Two of these stand side by side in the column of a delivery robot, and carry its head, screen and trays.

Datum: the foot, on a 6.35 mm plate with a 9 mm hole on the part's axis.

- Fixing heights for neighbours on the front face: foot brace 32.6 and 192.6; display 447.6 and 547.6; head's crossbar 751.6 and 793.6 mm.
- On the rear face: cover 67.6; tray supports 209.6, 399.6, 589.6 and 779.6 mm. All are M5 on the middle line.
- Load: 100 N, front to rear, acting 1,038 mm above the foot through the crossbar. The brace holds the part up to 192.6 mm.
- A cable slot in the plate begins 22 mm from the axis on one side, and the rim of its rubber grommet, 1.5 mm high, at 20 mm. Room in depth is 25 mm.
- 600 a year, hidden behind covers.

Eleven M5 threads on one line and a bolt in the foot call for solid metal along the middle, while the rest can be hollow. An extruded 6063-T6 section gives just that: 40 × 20 mm, with a cell of 9 × 14 mm on each side of a 16 mm rib. The walls round the cells are 3 mm. The bar stays 2 mm clear of the cable slot, but the grommet's soft rim fills that gap and just touches the bar: it must not be caught under the foot.

It is sawn to 804.6 mm, which leaves 11 mm above the highest thread. The foot is tapped M8, 22 mm deep, in the rib. The M5 holes go right through, so front and rear screws use one drilling direction, and their heights never coincide.

The bending is worst at the brace's upper screw: 100 N × 845 mm = 84,500 N mm. With the hole taken out, the section has 1,852 mm³, so the stress is 46 MPa, far below the alloy's yield of about 170 MPa.

The part in FreeCAD (millimetres):

```python
"""Upright."""

import FreeCAD as App
import Part
from FreeCAD import Vector

WALL = 2.6  # vacuum-formed ABS after thinning
PITCH = {3: 0.5, 4: 0.7, 5: 0.8, 6: 1, 8: 1.25, 22: 1}
CORE = {3: 2.5, 4: 3.3, 5: 4.2, 6: 5, 8: 6.8}  # tap drills
DECK_Z = 315
CHEST_Z = 810
TRAY_Z = [548 + 190 * k for k in range(4)]  # undersides
SUPPORT_DROP = 26
TOP_Z = DECK_Z - WALL  # upper face of the top plate
BAR_W, BAR_D, BAR_CELL, BAR_CHAMFER, BAR_THREAD = 40, 20, (9, 14), 2, 22  # one extrusion for the uprights and the rear bar
CELL_X = (BAR_W - BAR_CELL[0]) / 2 - 3
UPRIGHT_TOP = 1117
FOOT_Z, DISPLAY_Z, CROSSBAR_Z, COVER_SCREW_Z = (345, 505), (CHEST_Z - 50, CHEST_Z + 50), (1064, 1106), 380  # screws in the uprights


def both(points):
    """Each point and its mirror image across the middle."""
    return [(side * x, *rest) for x, *rest in points for side in (1, -1)]


TRAY_HOLE_Z = [z - SUPPORT_DROP for z in TRAY_Z]
UPRIGHT_HOLES = (*FOOT_Z, *DISPLAY_Z, *CROSSBAR_Z, COVER_SCREW_Z, *TRAY_HOLE_Z)


def bar_section():
    x, y, c = BAR_W / 2, BAR_D / 2, BAR_CHAMFER
    corners = [
        (x, y - c), (x - c, y), (c - x, y), (-x, y - c),
        (-x, c - y), (c - x, -y), (x - c, -y), (x, c - y),
    ]
    points = [Vector(px, py, 0) for px, py in corners]
    section = Part.Face(Part.makePolygon(points + points[:1]))
    for cx, cy in both([(CELL_X, 0)]):
        corner = Vector(cx - BAR_CELL[0] / 2, cy - BAR_CELL[1] / 2, 0)
        section = section.cut(Part.makePlane(*BAR_CELL, corner))
    return section


top = UPRIGHT_TOP
holes = UPRIGHT_HOLES

part = bar_section().extrude(Vector(0, 0, top - TOP_Z))
part = part.cut(Part.makeCylinder(8 / 2, BAR_THREAD))
part = part.cut(Part.makeCylinder(CORE[8] / 2, BAR_THREAD + 3 * PITCH[8]))
for z in holes:
    part = part.cut(Part.makeCylinder(5 / 2, 2 * BAR_D, Vector(0, -BAR_D, z - TOP_Z), Vector(0, 1, 0)))

result = part
Part.show(result)
```
